Your part is the first of two impellers in a 40 mm server fan; it draws air in and drives it toward the motor's base. Take z=0 at the base's underside, on the axis, with z toward the intake.

It sits on a steel cup: 22.8 mm outside, rim at z=6.4, closed end at z=18.2 and 0.6 mm thick, outside corner radius 2.1 mm. The cup has five 1.4 mm holes at radius 7 mm, the first at -21°. A 6 mm rivet head rises to z=18.8 in its middle, and coils inside reach z=16.8. The duct's radius is 18.9 mm at z=5 and at least 19.1 mm at z=26; its face is at z=27. The fixed base, 24.8 mm across, ends at z=2.3.

It turns anticlockwise, seen from the intake, at 15,500 rpm with at most 5 mN·m. Balancing putty needs a place at the nose. Air reaches 55 °C; flame class V-0. Quantity: 500,000 a year.

At this volume I want a mould of two plain halves, and that sets the blades. Five blades stand 72° apart and wrap 62°, so none hides another along the axis; six would overlap. The hub is filled out below each blade so that it releases too. The material is PBT-GF30 V0.

The tips run at 18.5 mm radius, 0.4 mm from the duct at the inner end. The blades are 0.8 mm thick at the edges and 1.6 mm in the middle, measured round the axis.

Five ribs grip the cup by 0.04 mm each and centre the hub. Five studs pass through the cup's holes and are heat-staked to 2.6 mm heads. The heads are 0.4 mm thick, which leaves 0.4 mm to the coils. Torque loads each stud with 5 / 7 / 5 = 0.14 N.

The domed nose has five 2.9 mm pockets for putty, and their bosses rest on the cup.

CAD program (CadQuery, mm):

```python
"""Inlet impeller, with its studs as staked. The mould makes them plain, 1.25 mm thick and 2.5 mm long from the bosses: they pass the cup's holes and hold the heads' plastic."""

import cadquery as cq
from math import cos, radians, sin, sqrt, tan

DRAFT = 0.6
SLOPE = tan(radians(DRAFT))
PLAY = 0.05
CUP_D = 22.8
CUP_T = 0.6
CUP_R = 1.5
CUP_TOP = 18.2
CUP_UNDER = CUP_TOP - CUP_T
HUB_R, HUB_Z, HUB_WALL = 12.4, 5.2, 1.5
TIP_R, KINK_R, ROOT_R, ROOT_DROP = 18.5, 12, 8, 4.8
DOME_TOP, DOME_R, DOME_EDGE = 24, 23, 2.5
POCKETS, POCKET_D, POCKET_R, POCKET_ANGLE, POCKET_WALL = 5, 2.9, 7, -21, 0.9  # for the nose's balancing putty
HUB_RIB_W, HUB_RIB_L, HUB_GRIP = 1.5, 2.8, 0.04  # five ribs centre the hub on the cup
STUD_D, STUD_HEAD_D, STUD_HEAD_T = 1.4, 2.6, 0.4  # five studs are heat-staked inside the cup
INDEX_L, INDEX_W, INDEX_R, INDEX_ANGLE, RECESS = 2.4, 1.2, 4.2, -100, 0.9
GATE_D, GATE_DEPTH, SPOT_D = 3, 0.15, 1.4
SHADOW_R, SHADOW_SLOPE = HUB_R + 0.05, tan(radians(1.5))  # the hub under each blade tapers toward its rim
INLET_BLADES = 5, 26, -62, 0.35, 3.7, 0.8, 1.6  # count, top, wrap, camber, offset, edge, thick
FLARE = tan(radians(1))


def spun(*points):
    """A body of revolution from (r, z) points."""
    return cq.Workplane("XZ").polyline(points).close().revolve(360, (0, 0), (0, 1))


def around(tool, count, start=0):
    """Copies of a tool, evenly spaced about the axis."""
    copies = [tool.rotate((0, 0, 0), (0, 0, 1), start + k * 360 / count).val() for k in range(count)]
    return cq.Workplane(obj=cq.Compound.makeCompound(copies))


def blade(blades, shadow=False):
    """One blade, overlong at both ends; or its shadow, the room between it and the hub's rim."""
    _, top, wrap, camber, offset, edge, thick = blades
    steps = 8
    sections = []
    for s in (k / steps for k in range(steps + 1)):
        turn, t = wrap * (s + camber * s * (1 - s)), edge + (thick - edge) * sqrt(4 * s * (1 - s))
        if shadow:
            (a, ya), (b, yb) = (turn, offset - edge / 2), (4 * s, offset)
        else:
            (a, ya), (b, yb) = (turn, offset - (edge + t) / 2), (turn, offset - (edge - t) / 2)
        a, b = radians(a), radians(b)
        z = top + s * (HUB_Z - top)
        corners = (6, ya, a), (26, ya, a), (26, yb, b), (6, yb, b)
        points = [cq.Vector(x * cos(w) - y * sin(w), x * sin(w) + y * cos(w), z) for x, y, w in corners]
        sections.append(cq.Wire.makePolygon(points, close=True))
    return cq.Workplane(obj=cq.Solid.makeLoft(sections))


def blade_ring(top, r, slope=0):
    """What the blades sweep out to r; the top edge slopes down to the hub."""
    return spun((ROOT_R, HUB_Z), (r, HUB_Z), (r + (top - HUB_Z) * slope, top), (KINK_R, top), (ROOT_R, top - ROOT_DROP))


def hub_room(top):
    """The seat for the rotor cup, up to top, less its ribs and studs."""
    r, grip, shoulder = CUP_D / 2 + PLAY, CUP_D / 2 - HUB_GRIP, CUP_UNDER - CUP_R
    room = spun((0, HUB_Z), (r + (CUP_TOP - CUP_R - HUB_Z) * SLOPE, HUB_Z), (r + (CUP_TOP - CUP_R - top) * SLOPE, top), (0, top))
    low = shoulder - HUB_RIB_L
    growth = 2 * (top - low) * FLARE
    rib = (
        cq.Workplane("XY", origin=(CUP_D / 2, 0, low))
        .rect(1, HUB_RIB_W)
        .workplane(offset=top - low)
        .rect(1 + growth, HUB_RIB_W + growth)
        .loft(ruled=True)
    )
    ribs = around(rib, POCKETS, POCKET_ANGLE + 180 / POCKETS).cut(
        spun((0, low), (grip, low), (grip, shoulder), (grip - (top - shoulder) * SLOPE, top), (0, top))
    )
    room = room.cut(ribs)
    for d, z, length in ((STUD_D, CUP_TOP, CUP_T), (STUD_HEAD_D, CUP_UNDER, STUD_HEAD_T)):
        room = room.cut(
            cq.Workplane("XY", origin=(0, 0, z))
            .polarArray(POCKET_R, POCKET_ANGLE, 360, POCKETS)
            .circle(d / 2)
            .extrude(-length)
        )
    return room


def dome(top, radius):
    return cq.Workplane("XY", origin=(0, 0, top - radius)).sphere(radius)


def hub(top):
    return spun((0, HUB_Z), (HUB_R, HUB_Z), (HUB_R - (top - HUB_Z) * SLOPE, top), (0, top))


def pocket_cones(r, z):
    """Cones at the pockets, of radius r at z and flaring up to the dome's top."""
    cone = spun((0, z), (r, z), (r + (DOME_TOP - z) * FLARE, DOME_TOP), (0, DOME_TOP))
    return around(cone.translate((POCKET_R, 0, 0)), POCKETS, POCKET_ANGLE)


def bladed(hub_body, room, blades):
    """Blades on a hub. The hub is filled out under each blade, so that it leaves the mould."""
    count, top = blades[:2]
    shadow = blade(blades, shadow=True).intersect(blade_ring(top, SHADOW_R, SHADOW_SLOPE))
    vane = blade(blades).intersect(blade_ring(top, TIP_R))
    return hub_body.union(around(shadow, count)).union(around(vane, count)).cut(room)


def inlet_hub_room():
    return (
        hub_room(DOME_TOP)
        .intersect(dome(DOME_TOP - HUB_WALL, DOME_R - HUB_WALL))
        .cut(pocket_cones(POCKET_D / 2 + POCKET_WALL, CUP_TOP))  # the pockets' bosses rest on the cup
    )


nose = hub(DOME_TOP + 1).intersect(dome(DOME_TOP, DOME_R))
nose = nose.faces("%CONE").edges(">Z").fillet(DOME_EDGE)

body = bladed(nose, inlet_hub_room(), INLET_BLADES)
body = body.cut(pocket_cones(POCKET_D / 2, CUP_TOP + POCKET_WALL))
body = body.cut(
    cq.Workplane("XY", origin=(0, 0, DOME_TOP))
    .polarArray(INDEX_R, INDEX_ANGLE, 360, 1)
    .slot2D(INDEX_L, INDEX_W)
    .extrude(-RECESS)
)
body = body.cut(cq.Workplane("XY", origin=(0, 0, DOME_TOP)).circle(GATE_D / 2).extrude(-GATE_DEPTH))
spot, floor = SPOT_D / 2, DOME_TOP - GATE_DEPTH  # the sprue is drilled away
body = body.cut(spun((0, floor - spot / tan(radians(59))), (spot, floor), (0, floor)))

result = body
```
